This shell closes a toy robot's upper arm on the body side and must stop the elbow at straight and at 90 degrees. x is along the arm from the shoulder axis, y along that axis, z outward from the joint; this half lies below z 0. Millimetres.

The outer half offers a 4.8 boss at (7, 0) that ends at z −1, and the elbow post, 4.8 across, at (45, 0) that ends at z −5.8. Both take 2.3 × 8 screws. The forearm's tongue, radius 9, has its inner face at z −4.75 and is pressed this way with 27 N. In it is a curved slot, 2.7 wide on a 6.2 radius about the post, open from z 0 to that face; its centre line spans 150 degrees. The torso's sockets are 6.25 across, y ±14.9 to ±18.4, each with a rubber ring in front, squeezed to 1.6.

Worst load: 10 N at the fist, 55 from the elbow. Both arms use one, so 200,000 a year.

The stop decides this part. 10 N at 55 mm becomes 89 N at the slot's 6.2 mm radius. A round 2.4 mm pin, loaded 2.5 mm from its root, would see about 160 MPa in bending, far beyond ABS. So the stop is a curved lug that fills 60 degrees of the 150 degree slot and leaves the 90 degrees wanted. With about 20 mm² at its root it sees some 4.5 MPa in shear. Ribs behind it carry the load into the shell.

Two screw wells open on the inner side, where the heads are out of sight. Each takes the outer half's boss 1 mm deep. The elbow well's end, 7.6 mm across at z −4.8, is also the face on which the spring presses the tongue, so it gives part of the elbow's friction.

Half of each 6 mm shoulder stub is moulded on. The shell is ABS with 1.5 mm walls, symmetrical about y = 0, so it fits either arm. The elbow's cap, from z −10.3 to −14.8, stays close to that wall: the bore is 7.6 mm across from the rim down to z −10.3, and the cap's foot 11 mm, which leaves about 1.6 mm all round. Solid round the 5.1 mm screw bore and 13.6 mm across its foot, the cap would be 4.2 mm thick there and 2.8 mm at its rim, so it would sink and lengthen the cooling of every shot.

CAD program (build123d, mm):

```python
"""Upper arm inner."""

import math
from functools import cache
from build123d import *

WALL = 1.5
DRAFT = 1  # outer walls
RIB_DRAFT = 0.6  # bosses, ribs and bores
CLEAR_D = 2.5
BOSS_D = 4.8
WELL_D, WELL_BORE, NEST = 7.6, 5.1, 1  # a boss nests in the end of its screw well
DRUM = [(11.5, 0), (11.5, 10.8), (11, 11.4), (8, 12.4), (7.4, 13.2), (0, 13.45)]  # radius, half width
TRUNNION_D = 6
TRUNNION_END = 18
DELTOID = [(1.5, 10.3, 9), (15.6, 10.3, 9), (1.5, 8, 11.3), (16, 8, 11.3), (17, 9, 8.5)]
BEAM = [(8, 8.5, 7.7), (8, 6.3, 10), (44, 8.5, 7.7), (44, 6.3, 10)]
ARM_PAD = [(0.3, 8.7, 10), (13.2, 8.5, 10), (4.5, 8.5, 12.4), (13, 8.2, 12.8), (0.5, 6, 11.4), (6.8, 6, 14.9), (11.2, 6, 14.9)]
ARM_STRIP = [(18, 4.6, 10), (34.5, 4.6, 10), (19, 3.6, 11.7), (33.5, 3.6, 11.7)]
UPPER_ARM_L, ARM_SCREW_X = 45, 7
BARREL = [(9.2, 0), (9.05, 8), (7.2, 10.3), (5.5, 10.3), (5.4, 14.8), (0, 14.8)]
CAP_BORE = 7.6  # leaves the elbow's cap a wall of about 1.6
TONGUE_T = 4.75
CLEVIS_R = 9.5
STOP_R = 6.2
STOP_D = 2.4
STOP_ARC = 60


def both(points):
    """The corners and their mirror images across x = 0."""
    return [*points, *((-p[0], *p[1:]) for p in reversed(points) if p[0])]


def abreast(points):
    """The corners and their mirror images across y = 0."""
    return [(x, side * y, z) for x, y, z in points for side in (1, -1)]


def oblong(x0, x1, y0, y1):
    return [(x0, y0), (x1, y0), (x1, y1), (x0, y1)]


def centred(size, at=(0, 0)):
    return oblong(at[0] - size[0] / 2, at[0] + size[0] / 2, at[1] - size[1] / 2, at[1] + size[1] / 2)


def grown(outline, by):
    """The outline with every side moved outward."""
    corners = [Vector(p) for p in outline]
    turn = math.copysign(1, sum(a.cross(b).Z for a, b in zip(corners, corners[1:] + corners[:1])))
    normals = [(b - a).normalized().cross(Vector(0, 0, turn)) for a, b in zip(corners, corners[1:] + corners[:1])]
    return [tuple(p + (m + n) * (by / (1 + m.dot(n))))[:2] for p, m, n in zip(corners, normals[-1:] + normals, normals)]


def prism(outline, root, tip, draft=RIB_DRAFT):
    """A drafted extrusion along z: the outline at the tip, wider at the root."""
    low = [(*p, root) for p in grown(outline, abs(tip - root) * math.tan(math.radians(draft)))]
    high = [(*p, tip) for p in outline]
    sides = [(low[k - 1], low[k], high[k], high[k - 1]) for k in range(len(low))]
    return Solid(Shell([Face(Wire.make_polygon(corners)) for corners in (low, high, *sides)]))


def turned(profile):
    """A solid of revolution about z from (radius, z) corners."""
    return Solid.revolve(Face(Wire.make_polygon([(r, 0, z) for r, z in profile])), 360, Axis.Z)


def post(at, d, root, tip, draft=RIB_DRAFT):
    """A drafted round post or bore along z: d at the tip, wider at the root."""
    wide = d / 2 + abs(tip - root) * math.tan(math.radians(draft))
    return turned([(0, root), (wide, root), (d / 2, tip), (0, tip)]).translate((*at[:2], 0))


def hole(at, d, mouth, end, lead=0.3, draft=0):
    """A hole along z with a lead-in at its mouth."""
    way, narrow = math.copysign(lead, end - mouth), d / 2 - abs(end - mouth) * math.tan(math.radians(draft))
    return turned([(0, mouth), (d / 2 + lead, mouth), (d / 2, mouth + way), (narrow, end), (0, end)]).translate((*at[:2], 0))


def facets(corners, inset=0, top=None, rim=0):
    """An armour block: flat faces through the corners, carried down to the parting at z = rim with draft.
    inset moves every face inward, for the hollow, which is open at the parting; top cuts the block off flat."""
    way = math.copysign(1, sum(p[2] - rim for p in corners))
    pull, lean = Vector(0, 0, way), math.radians(DRAFT)
    with BuildPart() as hull:
        ConvexPolyhedron(sorted({*corners, *((x, y, rim) for x, y, _ in corners)}))
    cuts = [(Vector(0, 0, top), pull)] if top else []
    for face in sorted(hull.faces(), key=lambda f: -round(f.area, 3)):
        normal, point = face.normal_at(), Vector(max(face.vertices(), key=lambda v: v.Z * way))
        if abs(normal.Z) < 0.9 * math.sin(lean):
            normal = Vector(normal.X, normal.Y).normalized() * math.cos(lean) + pull * math.sin(lean)
        if normal.Z * way > 0 and all(normal.get_angle(other) > 3.5 for _, other in cuts):
            cuts.append((point, normal))
    block = prism(centred((400, 400)), rim - way * (inset > 0), rim + way * 100, 0)
    for point, normal in cuts:
        block = block.split(Plane(point - normal * inset, z_dir=normal), Keep.BOTTOM)
    return block.solid()


def fused(first, *others):
    return first.fuse(*others).clean()


def well(at, outside, end):
    """A screw well from the outer skin to its end: the tube, and what is cut from it for head, shank and the nesting boss."""
    way = math.copysign(1, end - outside)
    floor = end - way * NEST
    cuts = [post(at, WELL_BORE, outside - way, floor - way * WALL), post(at, CLEAR_D, floor - way * 2, end, 0), hole(at, BOSS_D + 0.2, end, floor, 0.2)]
    return post(at, WELL_D, outside, end), cuts


def under(shape, z, way=1):
    """What lies below z (above it, for way = -1)."""
    return shape.split(Plane((0, 0, z), z_dir=(0, 0, way)), Keep.BOTTOM)


ELBOW = (UPPER_ARM_L, 0)


def flipped(corners, way):
    return [(*p[:-1], p[-1] * way) for p in corners]


def round_block(profile, inset, way, at=(0, 0)):
    """A turned block that stands on the seam; inset as for facets."""
    ring = grown(both(profile), -inset)[:len(profile)]
    low = -(inset > 0)
    return turned(flipped([(0, low), (ring[0][0], low), *ring[1:-1], (0, ring[-1][1])], way)).translate((*at, 0))


def upper_arm_body(way, inset=0):
    """way = 1 is the outer half, with pad and strip; -1 the inner half, with the screws."""
    half = [(r - inset * (r > 0), y - inset) for r, y in DRUM[1:]]
    drum = turned([*half, *((r, -y) for r, y in reversed(half))]).rotate(Axis.X, 90).rotate(Axis.Y, 90 * way)
    blocks = [DELTOID, BEAM] + [ARM_PAD] * (way > 0) + [ARM_STRIP] * (way > 0 and not inset)
    barrel = [round_block(BARREL if not inset else [*BARREL[:3], (0, BARREL[2][1])], inset, way, ELBOW)]
    if inset and way > 0:  # the inner half's cap is its screw well
        barrel.append(post(ELBOW, 2 * (BARREL[-2][0] + 0.2 - inset), 6, BARREL[-1][1] - inset, 4))
    return fused(under(drum, -way * (inset > 0), -way), *barrel, *(facets(flipped(abreast(block), way), inset) for block in blocks))


def clevis(way):
    """The gap in which the forearm's tongue turns."""
    return prism(oblong(UPPER_ARM_L - CLEVIS_R, UPPER_ARM_L + 12, -12, 12), -way, way * (TONGUE_T + 0.25))


def upper_arm_half(way, inside):
    stub = Solid.make_cylinder(TRUNNION_D / 2, TRUNNION_END - 12.4, Plane((0, 12.4, 0), z_dir=(0, 1, 0)))
    stub = under(stub.chamfer(0.4, None, [stub.edges().sort_by(Axis.Y)[-1]]), 0, -way)
    bulkhead = prism(oblong(UPPER_ARM_L - CLEVIS_R - 1.2, UPPER_ARM_L - CLEVIS_R + 0.2, -12, 12), 12 * way, -2 * way)
    with BuildPart() as half:
        add(upper_arm_body(way))
        add([stub, stub.mirror(Plane.XZ)])
        add(upper_arm_body(way, WALL).cut(bulkhead, *inside), mode=Mode.SUBTRACT)
        add(clevis(way), mode=Mode.SUBTRACT)
    return half.part


@cache
def make_upper_arm_inner():
    wells = [well((ARM_SCREW_X, 0), -12, 0), well(ELBOW, -BARREL[-1][1], -TONGUE_T - 0.05)]
    with BuildPart() as arm:
        add(upper_arm_half(-1, [wells[0][0]]))
        add(under(wells[1][0], -10, -1))
        with BuildSketch(Plane((*ELBOW, -9.3))):  # the lug that stops the elbow
            SlotArc(Edge.make_circle(STOP_R, start_angle=180 - STOP_ARC / 2, end_angle=180 + STOP_ARC / 2), STOP_D + 0.1)
        extrude(amount=9, taper=RIB_DRAFT)
        for size in ((6.8, 1.2), (1.2, 14.8)):  # ribs that brace it
            add(prism(centred(size, (UPPER_ARM_L - STOP_R - 0.3, 0)), -TONGUE_T - 4.5, -TONGUE_T - 0.3) & upper_arm_body(-1, 0.5))
        add([cut for _, cuts in wells for cut in cuts], mode=Mode.SUBTRACT)
        add(post(ELBOW, CAP_BORE, -BARREL[-1][1] - 1, -BARREL[2][1]), mode=Mode.SUBTRACT)  # the well is wider through the cap
    return arm.part


result = make_upper_arm_inner()
```
